Each roller of a small carriage turns on one of these axles, which has to be fitted and released by a single M4 screw from behind its seat. From the seat face inward it passes a 0.6 mm spacer, a bearing, a second spacer and a second bearing. The bearings have 6 mm bores, are 5 mm wide, and have inner rings 8.2 mm outside with shields just beyond. The seat has a hole at least 3 mm deep and 6.02 mm across, with two flats 5.05 mm apart and 2 mm radii where they meet the round. The screw reaches up to 7.4 mm into the axle. The roller loads the axle with up to 300 N, 5.9 mm from the seat and parallel to the flats. Yearly quantity: 18,000.

A headed pin with a socket is a fastener maker's part, so I have it cold headed in 304, then tapped and ground to 5.99 mm where the bearings sit.

The shank is 13.6 mm long: 11.2 for bearings and spacers, and 2.4 that enters the seat. The end has two flats 4.95 mm apart, so the axle cannot turn while the screw is tightened. An M4 thread, 8.5 mm deep, takes the screw, which pulls the head against the stack.

The head touches the inner ring on a 7.8 mm face only, then slopes back 0.3 mm to its 8.6 mm flange, clear of the shield. A six-lobe socket lets a fitter turn the flats into line.

The tapped end is the weak section. Without help from the clamped stack, 300 × 5.9 = 1,770 N·mm gives about 111 MPa there. The wall beside each flat is under half a millimetre, so the thread needs to be central.

The part in CadQuery (millimetres):

```python
"""Short axle. z = 0 is the head's face on the inner ring; the shank points down, and the seat face lies at z = -11.2."""

from math import cos, radians, sin
import cadquery as cq

LEAD_IN = 0.3
PITCH = {2: 0.4, 2.5: 0.45, 3: 0.5, 4: 0.7, 5: 0.8}
TAP_RUNOUT = 1.6  # pitches of drilled hole under a thread
EDGE = 0.25
BEARING_BORE = 6
BEARING_W = 5
SHAFT_PLAY = 0.01
SPACER_D = 7.8
SPACER_T = 0.6
PILOT_L, PILOT_FLATS, PILOT_R, PILOT_LEAD, FLATS_L = 2.4, 4.95, 2, 0.6, 2.6
AXLE_L, AXLE_THREAD_DEPTH = 2 * (BEARING_W + SPACER_T) + PILOT_L, 8.5
AXLE_STEP, AXLE_FLANGE_T, SOCKET_DEPTH = 0.3, 0.7, 1.6
FLANGE_D, HEAD_D, HEAD_H, SOCKET_D = 8.6, 6.8, 2.4, 3.9


def drilled_depth(thread, depth):
    return depth + TAP_RUNOUT * PITCH[thread]


def turned(points):
    """A half section (radius, z) revolved about z."""
    return cq.Workplane("XZ").polyline(points).close().revolve(360, (0, 0), (0, 1))


def stepped_hole(*steps):
    """The room of a hole that enters at z = 0, from (diameter, depth) corners."""
    return turned([(0, -steps[0][1]), *[(d / 2, -depth) for d, depth in steps], (0, -steps[-1][1])])


def tapped_hole(thread, depth, mouth):
    core = thread - PITCH[thread]
    return stepped_hole((mouth, 0), (thread, (mouth - thread) / 2), (thread, depth), (core, depth), (core, drilled_depth(thread, depth)))


def with_flats(d, flats, length):
    """A round bar with two flats that face along x."""
    return (
        cq.Workplane("XY")
        .circle(d / 2)
        .extrude(length)
        .intersect(cq.Workplane("XY").rect(flats, 2 * d).extrude(length))
        .edges("|Z")
        .fillet(PILOT_R)
    )


def six_lobes(d):
    """Outline of an ISO 10664 hexalobular socket."""
    return [((r := d * (0.43 + 0.07 * cos(radians(6 * a)))) * cos(radians(a)), r * sin(radians(a))) for a in range(0, 360, 10)]


def axle_head():
    """Radius and z of the head, from the face that bears on the inner ring upward."""
    flange = AXLE_STEP + AXLE_FLANGE_T
    return [(SPACER_D / 2, 0), (FLANGE_D / 2, AXLE_STEP), (FLANGE_D / 2, flange), (HEAD_D / 2, flange),
            (HEAD_D / 2, HEAD_H - LEAD_IN), (HEAD_D / 2 - LEAD_IN, HEAD_H)]


shank = (BEARING_BORE - SHAFT_PLAY) / 2
axle = turned([(0, -AXLE_L), (shank - PILOT_LEAD, -AXLE_L), (shank, PILOT_LEAD - AXLE_L), (shank, 0), *axle_head(), (0, HEAD_H)])

around_flats = (
    cq.Workplane("XY")
    .circle(BEARING_BORE)
    .extrude(FLATS_L)
    .cut(with_flats(BEARING_BORE, PILOT_FLATS, FLATS_L))
    .translate((0, 0, -AXLE_L))
)
socket = cq.Workplane("XY", origin=(0, 0, HEAD_H)).polyline(six_lobes(SOCKET_D)).close().extrude(-SOCKET_DEPTH)
thread_hole = (
    tapped_hole(4, AXLE_THREAD_DEPTH, 4 + EDGE)
    .rotate((0, 0, 0), (1, 0, 0), 180)
    .translate((0, 0, -AXLE_L))
)

result = axle.cut(around_flats).cut(socket).cut(thread_hole)
```
